The lid of a small gearbox in a toy robot's boot. The same lid serves both feet.
- Datum: floor, midway between the wheels, in their mid-plane; x toward the lid. The case's rim is at x 10.5.
- Steel pins of 2 mm, as (y, z), pin end x, gear face x: wheels (±22.5, 10) 11.25, 8.5; idlers (±10.2, 16.5) 12.35, 8.1; gears (0, 21.7) 13.9, 11; (-2.5, 32.3) 16.4, 13.5; (8.3, 34.4) 18.9, 16.
- Motor: face at x 10.5, 2 mm shaft at (8.3, 45.3), ending at 19.5. It is loose in its cup.
- Case: 4 mm spigots, 1 mm proud, for 2.3 x 8 mm tapping screws at (-16, 28.6), (25.3, 25.2), (8.3, 56.7).
- Boot: 3.1 mm sockets from x 18 at (±14, 8.5). Ahead of y -7 and above z 30.5, stay within x 15.
- A jam puts up to 40 N on an idler's pin, half of it here.
- 200,000 a year.

Seven pins have to stand at exact centres, and one moulding sets them all in a single tool. ABS will do, but the roof round the idlers' bosses is too thin as drawn. An idler's pin lies 4.1 mm deep in its boss, so 20 N presses on the hole with only 20 / (2 x 4.1) = 2.4 MPa. Bending counts for more: the boss stands 8.05 mm off the lid's roof, and its root, 4.1 mm across with a 2.07 mm bore, has a section modulus of 6.33 mm³. With 20 N at the tip that makes 20 x 8.05 / 6.33 = 25 MPa, and ABS yields at about 40 MPa. The roof round that root is weaker: it is 1.2 mm thick, and the same 161 N mm bends it with about 0.95 x 161 / (2.05 x 1.2²) = 52 MPa. The pin ties this boss to the case's and eases that, but only once its play is taken up, so it isn't counted on. Each idler's boss must get a pad round its root, inside the lid, 10 mm across and 0.8 mm high. The roof then bears 0.95 x 161 / (2.05 x 2²) = 19 MPa at the boss and 0.95 x 161 / (5 x 1.2²) = 21 MPa at the pad's edge, and the pad stays clear of every gear. As drawn, the tip gives way by about 0.12 mm as the boss bends and 0.2 mm more as the roof tilts, while the teeth overlap by 1 mm.

Each boss ends 0.15 mm from its gear, which keeps the gears in place without washers. The bosses for wheels and idlers reach back past the rim into the case. The pin next to the motor reaches past the lid's top, so a small pip covers its end.

The lid is 7 mm deep with 1.2 mm walls and is lowered to x 15 in the corner where the boot curves in. Two posts end at the motor's face and keep it in its cup. The shaft runs clear through a 3 mm hole.

Three seats, 1 mm deep, fit the case's spigots and leave 1.4 mm under each screw head. Two pegs on the outside carry the gearbox in the boot's sockets.

The model, in CadQuery:

```python
"""Gearcase lid."""

import math
import cadquery as cq

X = cq.Vector(1, 0, 0)  # the robot's left
DRAFT = math.tan(math.radians(0.7))  # bosses, ribs and holes
FAR = 36  # deeper than any shell
BOSS_D = 4.6
SPIGOT_D, SPIGOT_H = 4, 1
WELL_D = 4.9
WELL_FLOOR = 2.4
CLEAR_D = 2.6
PEG_POST_D = 3.4
SIDES = (1, -1)
WHEELBASE = 45
ENDS = ("front", "rear")
TYRE_D = 20
TYRE_W = 8
MODULE = 0.5
CLOSER = 0.08  # the pins stand this much closer, since the play in the bores lets loaded gears part
PINION_TEETH, GEAR_TEETH, IDLER_TEETH, WHEEL_TEETH = 10, 34, 36, 20
GEAR_W = 2
PINION_W = 4.2
GEAR_STEP = 2.5
IDLER_W = 3.5
GEAR_X, IDLER_X, WHEEL_END, END_PLAY = 9, 4.6, 8.5, 0.15  # the last gear's inner face; the others step outward
IDLER_Y, GEAR_LEANS = 10.2, (103, 11, 90)  # the directions from the last gear to the second, to the first, to the motor
PIN_D = 2
GEAR_PIN = 12
AXLE_PIN = 18
PIN_HOLE = 2.04
PIN_BOSS_D = 3.9
CASE_WALL, SEAM, LID_TOP = 1.2, 10.5, 17.5  # the seam is where the motor's face lies
LID_STEP, LID_STEP_X = [(-20, 30.5), (-7, 30.5), (-7, 50), (-20, 50)], 15  # this corner of the lid is lowered, to clear the shin
CASE = [(-34.7, 6.5), (-33.6, 4), (33.6, 4), (34.7, 6.5), (34.7, 15.3), (28.3, 22.2), (19.4, 25.5), (19.4, 37.5), (16, 44), (-1, 46), (-4.5, 43.5), (-9, 41.7), (-13.2, 36), (-13.2, 28.3), (-17, 26), (-28.3, 22.2), (-34.7, 15.3)]
CASE_SCREWS, CASE_PEGS, CASE_PEG_D, CASE_REACH = [(-16, 28.6), (25.3, 25.2), (8.3, 56.7)], [(-14, 8.5), (14, 8.5)], 3, 18
MOTOR_D = 20.1
MOTOR_FLATS = 15.1
CRADLE = 0.42  # the cup's room round the can


def rounded(ring, edge):
    """A closed polygon whose corners are arcs that begin edge from each corner."""
    cuts = []
    for before, at, after in zip(ring[-1:] + ring, ring, ring[1:] + ring[:1]):
        back = min(edge, 0.4 * (before - at).Length, 0.4 * (after - at).Length)
        cuts.append((at + (before - at).normalized() * back, at - before, at + (after - at).normalized() * back))
    edges = []
    for (a, way, b), (c, _, _) in zip(cuts, cuts[1:] + cuts[:1]):
        edges += [cq.Edge.makeTangentArc(a, way, b), cq.Edge.makeLine(b, c)]
    return cq.Wire.assembleEdges(edges)


def moved_in(points, x, inset):
    """An anticlockwise polygon of (y, z) points, at x, with each side moved inward by inset."""
    points = [cq.Vector(x, y, z) for y, z in points]
    normals = [X.cross((b - a).normalized()) for a, b in zip(points, points[1:] + points[:1])]
    return [p + (m + n) * (inset / (1 + m.dot(n))) for p, m, n in zip(points, normals[-1:] + normals, normals)]


def slab(points, levels, edge=0):
    """An outline of (y, z) points lofted through levels of (x, inset); edge rounds its corners."""
    wires = []
    for x, inset in levels:
        ring = moved_in(points, x, inset)
        wires.append(rounded(ring, edge) if edge else cq.Wire.makePolygon(ring, close=True))
    return cq.Workplane(obj=cq.Solid.makeLoft(wires, True))


def tower(points, start, end):
    """A block with this outline at the seam, which narrows by its draft away from the seam."""
    return slab(points, [(SEAM + start, DRAFT * start), (SEAM + end, DRAFT * end)])


def rod(at, start, end, d, d_end=None):
    """A cylinder or cone along x, from start to end, at the point (y, z)."""
    base = cq.Vector(start, *at)
    if d_end:
        return cq.Workplane(obj=cq.Solid.makeCone(d / 2, d_end / 2, end - start, base, X))
    return cq.Workplane(obj=cq.Solid.makeCylinder(d / 2, end - start, base, X))


def post(at, x, d, start=0):
    """A boss of diameter d at x, which widens by its draft outward."""
    return rod(at, x + start, x + FAR, d + 2 * DRAFT * start, d + 2 * DRAFT * FAR)


def apart(a, b):
    return MODULE * (a + b) / 2 - CLOSER


def gear_train():
    """Each gear's centre (y, z) in the case, so that all mesh."""
    run = WHEELBASE / 2 - IDLER_Y
    idler_z = TYRE_D / 2 + math.sqrt(apart(IDLER_TEETH, WHEEL_TEETH) ** 2 - run**2)
    at = {"third": (0, idler_z + math.sqrt(apart(IDLER_TEETH, PINION_TEETH) ** 2 - IDLER_Y**2))}
    for name, before, lean in zip(("second", "first", "motor"), ("third", "second", "first"), GEAR_LEANS):
        reach = apart(GEAR_TEETH, PINION_TEETH) + CLOSER / 2 * (name == "motor")  # the motor's shaft has no play
        y, z = at[before]
        at[name] = (y + reach * math.cos(math.radians(lean)), z + reach * math.sin(math.radians(lean)))
    for end, s in zip(ENDS, (-1, 1)):
        at[f"{end} idler"], at[f"{end} wheel"] = (s * IDLER_Y, idler_z), (s * WHEELBASE / 2, TYRE_D / 2)
    return at


CENTRES = gear_train()
GEAR_FACES = {name: GEAR_X + k * GEAR_STEP for k, name in enumerate(("third", "second", "first"))}
SPANS = {name: (x - PINION_W, x + GEAR_W) for name, x in GEAR_FACES.items()}
for end in ENDS:
    SPANS[f"{end} idler"] = (IDLER_X, IDLER_X + IDLER_W)
    SPANS[f"{end} wheel"] = (-TYRE_W / 2, WHEEL_END)


def pin_ends(name):
    long = AXLE_PIN if "wheel" in name else GEAR_PIN
    return [(sum(SPANS[name]) + s * long) / 2 for s in (-1, 1)]


def motor_outline(grow):
    """The can's outline in the case, as a polygon round it."""
    (y, z), r, flat = CENTRES["motor"], MOTOR_D / 2 + grow, MOTOR_FLATS / 2 + grow
    end = math.asin(flat / r)
    corner = r / math.cos(end / 4) ** 0.8
    arc = [(corner * math.cos(end * k / 2), corner * math.sin(end * k / 2)) for k in range(-2, 3)]
    return [(y + s * u, z + s * max(-flat, min(flat, v))) for s in SIDES for u, v in arc]


deep = LID_TOP - SEAM

# the skin
skin = slab(CASE, [(SEAM - 1, -DRAFT), (LID_TOP - 1.5, DRAFT * deep), (LID_TOP, 1.6)], 1)
skin = skin.union(tower(motor_outline(CASE_WALL + CRADLE), -1, deep))
for at in CASE_SCREWS:
    skin = skin.union(rod(at, SEAM - 1, SEAM + WELL_FLOOR, BOSS_D + 1.6, BOSS_D + 1.5))
skin = skin.cut(slab(LID_STEP, [(LID_STEP_X, -DRAFT * LID_STEP_X), (FAR, -DRAFT * FAR)]))
for at in CASE_SCREWS:
    skin = skin.cut(post(at, SEAM + WELL_FLOOR, WELL_D - 0.3))
for name in SPANS:  # behind each pin lies a floor: a pip outside the wall, or the end of a hollow boss
    floor = pin_ends(name)[1] + CASE_WALL
    if floor > LID_TOP:
        skin = skin.union(rod(CENTRES[name], LID_TOP - 1, floor, PIN_BOSS_D + 0.8, PIN_BOSS_D + 0.3))
    elif floor < LID_TOP - 1:
        skin = skin.cut(post(CENTRES[name], floor, PIN_D))
for at in CASE_PEGS:  # pegs into the shin's sockets
    skin = skin.union(rod(at, LID_TOP - 0.5, CASE_REACH - 0.05, CASE_PEG_D + 1.3, CASE_PEG_D + 1))
    skin = skin.union(rod(at, CASE_REACH - 1, CASE_REACH + 2.5, CASE_PEG_D + 0.05, CASE_PEG_D - 0.3))

# the hollow, less the ribs and bosses that stand in it
hollow = slab(CASE, [(SEAM - 2, CASE_WALL - 2 * DRAFT), (LID_TOP - CASE_WALL - 0.8, CASE_WALL + DRAFT * deep), (LID_TOP - CASE_WALL, CASE_WALL + 0.9)], 1)
hollow = hollow.union(tower(motor_outline(CRADLE), -2, deep - CASE_WALL))
for name, span in SPANS.items():
    hollow = hollow.cut(post(CENTRES[name], span[1] + END_PLAY, PIN_BOSS_D))
hollow = hollow.cut(slab(LID_STEP, [(LID_STEP_X - CASE_WALL, -CASE_WALL - 0.2), (FAR, -CASE_WALL - 0.5)]))
motor_y, motor_z = CENTRES["motor"]
for s in SIDES:  # they hold the motor down
    hollow = hollow.cut(post((motor_y + s * 6, motor_z + 3), SEAM, PEG_POST_D - 0.6, -3))

# the holes
for name in SPANS:
    floor, top = pin_ends(name)
    hollow = hollow.union(rod(CENTRES[name], floor - 0.1, top + 0.1, PIN_HOLE))
for at in CASE_SCREWS:
    hollow = hollow.union(rod(at, SEAM - 2, SEAM + SPIGOT_H, SPIGOT_D + 0.15))
    hollow = hollow.union(rod(at, SEAM, SEAM + WELL_FLOOR + 1, CLEAR_D))
hollow = hollow.union(rod(CENTRES["motor"], SEAM, SEAM + FAR, PIN_D + 1))  # the shaft's end runs clear of the lid

# the half shell, cut at the seam
outside = cq.Workplane("YZ", origin=(SEAM, 0, 0)).rect(200, 200).extrude(FAR)
lid = skin.cut(hollow).intersect(outside)

# the pin bosses that stand past the seam
for name, span in SPANS.items():
    face = span[1] + END_PLAY
    if face < SEAM:
        lid = lid.union(rod(CENTRES[name], face, SEAM, PIN_BOSS_D).cut(rod(CENTRES[name], 0, FAR, PIN_HOLE)))

result = lid
```
